Mount for a lens's front glasses and iris, 12,000 a year, dusty use. Heights in mm from the camera's seat, at infinity.

- Glass: a doublet 38.94 across, flat rear land at 51.6; spacer and front element, 41.94, up to 81.8; an M44 × 0.5 ring clamps them.
- Iris: six blades reaching radius 20, with 1.4 mm pivots on radius 18.8, first at −15.25°, their tips between 50.45 and 51.05; full opening 24.
- Balls, 1.5 mm, on radius 20 at 47.2, need a 45° cone.
- Rear cell: bore 42, meets at 48.5, M1.6 screws on radius 22.3 at 50, 170 and 290°.
- Barrel: bore 48, ends at 70.5; a 1.5 shim follows. The front tube's shoulder, bore 48, presses back at 73.5.
- Fixed keys, 22.4 off the axis at 80° and 260°, reach 64.
- An M1.6 screw at 170°, height 68.5, sets the angle.

Glasses and iris must share one axis, so their seats are turned together in one piece of 6061-T6, then anodised black.

The doublet's rear land sits on a shoulder at 51.6 and its edge in a 39 mm bore. A 42 mm bore ahead of it takes the spacer and front element, so one threaded ring clamps the whole stack. The 2.1 mm floor behind the doublet has the 24 mm opening and six 1.45 mm pivot holes.

A 45° chamfer at the rear mouth is the balls' track, and a 41.96 mm spigot centres the rear cell.

Outside, two flats 22.1 mm off the axis pass the keys with 0.3 mm to spare. From 54.5 to 66.5 the cell is waisted to 41.5 mm, clear of the keys, which leaves a 1.25 mm wall. A 50 mm flange, 1.5 thick, is clamped between shim and front tube.

CAD program (CadQuery, mm):

```python
"""Optical cell."""

import math
import cadquery as cq

NAME_THREAD = (44, 0.5)
SMALL = (1.6, 0.35)
SLIP = 0.06
EDGE = 0.2
RELIEF = 1.5
UNDERCUT = 0.2
FRONT_D = 42
CROWN_D = 39
FACES = [(85, 64.6), (79.5, 307), (79, 37.4), (62, -523), (55, 26.5), (22, 84.5), (19, 326)]  # vertex, radius
CLEAR = [40, 39, 37.2, 32, 26, 27.4, 27.4]  # each face is free within this diameter
KEY_W = 8
KEY_X = 22.4
KEY_ANGLES = (80, 260)
CELL_D = 48
CELL_Z = (48.5, 86)
CELL_FOOT_Z = 54.5
FLANGE_D = 50
FLANGE_Z = (72, 73.5)
FLAT_X, SPIGOT_D, SPIGOT_Z, SPIGOT_FIT = KEY_X - 0.3, 42, 47.5, 0.04  # flats pass the keys; the spigot centres the rear cell
LOCATING_ANGLE = KEY_ANGLES[0] + 90
LOCATING_Z = 68.5
NOSE_D = 46.2
NAME_NUT_Z = 82.3
CELL_SCREW_R, CELL_SCREW_ANGLES = 22.3, (50, 170, 290)
BLADES, IRIS_D, CHAMBER_D, CHAMBER_Z = 6, 24, 40.6, 49.5
PIVOT_R = 18.8
PIN_HOLE = 1.45
DRIVE_Z = (46.1, 48.3)
BALL_D = 1.5
RACE_R = 20
FIRST_CLICK, CLICK_STEP = 3, 5.4  # degrees that the lens's aperture ring turns from f/3.5 to f/4, then for each full stop
CLICKS = (0, *[FIRST_CLICK + k * CLICK_STEP for k in range(6)])  # f/3.5, 4, 5.6, 8, 11, 16, 22
RING_TURN, PRESET_GAP = CLICKS[-1], 0.5  # degrees; the iris's drive turns this gap further than the aperture ring
IRIS_TURN = RING_TURN + PRESET_GAP


def polar(r, angle):
    return r * math.cos(math.radians(angle)), r * math.sin(math.radians(angle))


def glass_z(face):
    """Height of a glass face at its clear diameter, where it is held."""
    z, r = FACES[face]
    return z - r + math.copysign(math.sqrt(r * r - (CLEAR[face] / 2) ** 2), r)


RACE_Z, RACE_APEX = sum(DRIVE_Z) / 2, BALL_D / 2 * math.sqrt(2)
ROD_ANGLE = -IRIS_TURN / 2

BODY_D = CELL_D - SLIP
SEAT_Z = glass_z(4)
RACE_EDGE = RACE_R + RACE_APEX + RACE_Z - SPIGOT_Z - CHAMBER_D / 2

# (diameter, height) points
OUTSIDE = [
    (SPIGOT_D - SPIGOT_FIT, SPIGOT_Z),
    (SPIGOT_D - SPIGOT_FIT, CELL_Z[0]),
    (BODY_D - 2 * EDGE, CELL_Z[0]),
    (BODY_D, CELL_Z[0] + EDGE),
    (BODY_D, CELL_FOOT_Z),
    (41.5, CELL_FOOT_Z),
    (41.5, 66.5),
    (BODY_D, 66.5),
    (BODY_D, FLANGE_Z[0]),
    (FLANGE_D, FLANGE_Z[0]),
    (FLANGE_D, FLANGE_Z[1]),
    (NOSE_D, FLANGE_Z[1]),
    (NOSE_D, CELL_Z[1] - EDGE),
    (NOSE_D - 2 * EDGE, CELL_Z[1]),
]
INSIDE = [
    (CHAMBER_D + 2 * RACE_EDGE, SPIGOT_Z),
    (CHAMBER_D, SPIGOT_Z + RACE_EDGE),
    (CHAMBER_D, CHAMBER_Z),
    (IRIS_D, CHAMBER_Z),
    (IRIS_D, SEAT_Z),
    (CROWN_D, SEAT_Z),
    (CROWN_D, 73 - EDGE),
    (CROWN_D + 2 * EDGE, 73),
    (FRONT_D, 73),
    (FRONT_D, NAME_NUT_Z - RELIEF),
    (NAME_THREAD[0] + UNDERCUT, NAME_NUT_Z - RELIEF),
    (NAME_THREAD[0] + UNDERCUT, NAME_NUT_Z),
    (NAME_THREAD[0], NAME_NUT_Z),
    (NAME_THREAD[0], CELL_Z[1]),
]

cell = (
    cq.Workplane("XZ")
    .polyline([(d / 2, z) for d, z in OUTSIDE + INSIDE[::-1]])
    .close()
    .revolve(360, (0, 0), (0, 1))
)

pivot_holes = (
    cq.Workplane("XY", origin=(0, 0, CHAMBER_Z))
    .polarArray(PIVOT_R, ROD_ANGLE, 360, BLADES)
    .circle(PIN_HOLE / 2)
    .extrude(SEAT_Z - CHAMBER_Z)
)

key_flats = (
    cq.Workplane("XY", origin=(0, 0, CELL_Z[0]))
    .polarArray(FLAT_X + KEY_W / 2, KEY_ANGLES[0], 360, len(KEY_ANGLES))
    .rect(KEY_W, CELL_D)
    .extrude(CELL_FOOT_Z - CELL_Z[0])
)

screw_holes = (
    cq.Workplane("XY", origin=(0, 0, CELL_Z[0]))
    .pushPoints([polar(CELL_SCREW_R, a) for a in CELL_SCREW_ANGLES])
    .circle(SMALL[0] / 2)
    .extrude(CELL_FOOT_Z - CELL_Z[0])
)

locating_hole = (
    cq.Workplane("YZ", origin=(CELL_D / 2, 0, LOCATING_Z))
    .circle(SMALL[0] / 2)
    .extrude(-(CELL_D - CROWN_D))
    .rotate((0, 0, 0), (0, 0, 1), LOCATING_ANGLE)
)

result = cell.cut(pivot_holes).cut(key_flats).cut(screw_holes).cut(locating_hole)
```
